A trumpet's first length of tube takes the air from the mouthpiece's socket to the tuning slide. Distances are from its end at the mouthpiece.

- The first 33 mm sit in a socket of 11.1 mm bore.
- The last 8 mm, up to 165 mm, sit in a sleeve of 12.7 mm bore and butt against a tube of 11.7 mm bore.
- Between its two ends the bore may widen or run straight, but never narrow. The passage ahead of it is 9.55 mm across; a step in of up to 0.2 mm a side is allowed there.
- Two posts hold it, at 90 and 138 mm, to valve casings 21 mm across whose axes lie 19 mm from its own.
- The player pushes on it lengthwise with up to 100 N.
- Both ends are soldered. Inside it is always damp.
- The shop has no drawbench and no long taper reamer; it can finish a short taper from an open end.
- 400 a year.

One long taper would need a drawbench, so I turn the pipe from brass and hone a taper in from each end. The bore grows from 9.2 to 10.1 mm over the first 50 mm, runs straight for 55 mm, and opens to 11.7 mm over the last 60 mm. There it meets the next tube without a step.

The outside follows in its own slow taper. It is 11 mm for the 33 mm in the socket, then widens over 120 mm to 12.6 mm, which it keeps to the end. Both ends have 0.05 mm a side for solder.

The thinnest wall is 0.45 mm, at the far end, where the sleeve surrounds it. In the free length it is about 0.56 mm, at 50 mm and where the sleeve begins. The ring at 50 mm has some 19 mm² of metal, so 100 N gives about 5.3 MPa. Between pipe and casings there is room for short posts.

CAD program (FreeCAD, mm):

```python
"""Leadpipe."""

import FreeCAD as App
import Part
from FreeCAD import Vector

BORE = 11.7  # medium-large bore
SOCKET_D = 12.7  # for sliding and soldered legs
SOLDER_GAP = 0.05
SHANK_IN = 25
SHANK_GAP = 3
RECEIVER_X = 81
RECEIVER_L = 61
LEAD_D0, LEAD_D1, LEAD_TAPER_L = 11, SOCKET_D - 2 * SOLDER_GAP, 120
LEAD_BORE, LEAD_MIDDLE, LEAD_CONES = 9.2, 10.1, (50, 60)  # a taper is honed from each end, in place of one drawn on a mandrel
SLEEVE_X1 = -43
LEAD_LAP = 8
LEAD_SEAT = RECEIVER_L - SHANK_IN - SHANK_GAP
LEAD_L = RECEIVER_X + LEAD_SEAT - SLEEVE_X1 + LEAD_LAP

LEAD_TAPERS = (((LEAD_BORE / 2, 0), (LEAD_MIDDLE / 2, LEAD_CONES[0])), ((LEAD_MIDDLE / 2, LEAD_L - LEAD_CONES[1]), (BORE / 2, LEAD_L)))

profile = [
    *LEAD_TAPERS[0],
    *LEAD_TAPERS[1],
    (LEAD_D1 / 2, LEAD_L),
    (LEAD_D1 / 2, LEAD_SEAT + LEAD_TAPER_L),
    (LEAD_D0 / 2, LEAD_SEAT),
    (LEAD_D0 / 2, 0),
]
points = [Vector(r, 0, z) for r, z in profile]
pipe = Part.Face(Part.makePolygon(points + points[:1])).revolve(Vector(0, 0, 0), Vector(0, 0, 1), 360)

result = pipe
Part.show(result)
```
